Behind a removable panel at the back of an incubator chamber, a fan blows air down a duct. The panel stops short of the roof. A separate piece has to close the strip above it, or air escapes there instead of at the foot, where the outlet is 480 x 48 mm.

Depths count from the front faces of two posts, heights from the roof.
- The posts stand at the side walls, reach up to the roof and leave 480 mm between them.
- The panel is 1 mm thick and lies on the posts' front faces. Its top edge is 48 mm down.
- Two M4 threads in the roof lie 15 mm behind the posts' faces, 180 mm to each side of the middle.
- A lamp's recess in the roof begins 4.5 mm in front of the posts' faces and must stay free.
- The piece is fitted before the panel, and is wiped with detergent and 70% ethanol.

200 a year are needed.

One folded angle does this: a flange screwed to the roof and a web hanging from it. It carries nothing but a little air pressure, so 1 mm stainless 304 is enough, laser-cut and folded without a tool of its own.

The web is 45 mm high and ends 3 mm above the panel, so the panel can go in afterwards without catching. That slit leaks, but 3 x 480 = 1,440 mm² is only 6% of the outlet's 23,000 mm². At 522 mm the web is wider than the gap between the posts and laps each of them by 21 mm, which closes the ends. It lies in the same plane as the panel and stays clear of the lamp's recess.

The flange points back into the duct, where it can't be seen. As the posts reach the roof, it has to fit between them: it is 476 mm long, with 2 mm to spare at each end. Its two 5 mm holes pass the M4 screws, which are driven from below while the panel is still out.

The model, in build123d:

```python
"""Duct header."""

from build123d import *

T = 1  # the usual folded sheet; inside radii are one thickness
ROOM_W = 610
DUCT_Y = 650
POST_W = 65
DUCT_SCREW_Y = DUCT_Y + 15
HEADER_SCREWS = (-180, 180)
BAFFLE_W = 512
HEADER_H = 45


def folded(*corners, t=T):
    """Section of folded sheet. The metal lies left of the line through the corners."""
    points = [Vector(c) for c in corners]
    ways = [(b - a).normalized() for a, b in zip(points, points[1:])]
    lefts = [Vector(-w.Y, w.X) * t for w in ways]
    others = [p + a + b for p, a, b in zip(points, [Vector()] + lefts, lefts + [Vector()])]
    radii = [2 * t if a.cross(b).Z > 0 else t for a, b in zip(ways, ways[1:])]
    with BuildSketch() as section:
        Polygon(*points, *others[::-1], align=None)
        for corner, radius in zip(points[1:-1] + others[1:-1], radii + [3 * t - r for r in radii]):
            fillet(near(section, corner), radius)
    return section.sketch


def near(sketch, *points):
    """The corners of a sketch nearest to the points."""
    return [sketch.vertices().sort_by_distance(Vector(p))[0] for p in points]


with BuildPart() as header:
    with Locations((0, 0, -2 * T)):
        Box(BAFFLE_W + 10, T, HEADER_H - 2 * T, align=(Align.CENTER, Align.MAX, Align.MAX))
    with BuildSketch(Plane.YZ):  # its flange lies on the roof, between the posts
        add(folded((25, 0), (-T, 0), (-T, -HEADER_H)))
    extrude(amount=ROOM_W / 2 - POST_W - 2, both=True)
    with Locations(*[(x, DUCT_SCREW_Y - DUCT_Y) for x in HEADER_SCREWS]):
        Hole(2.5)

result = header.part
```
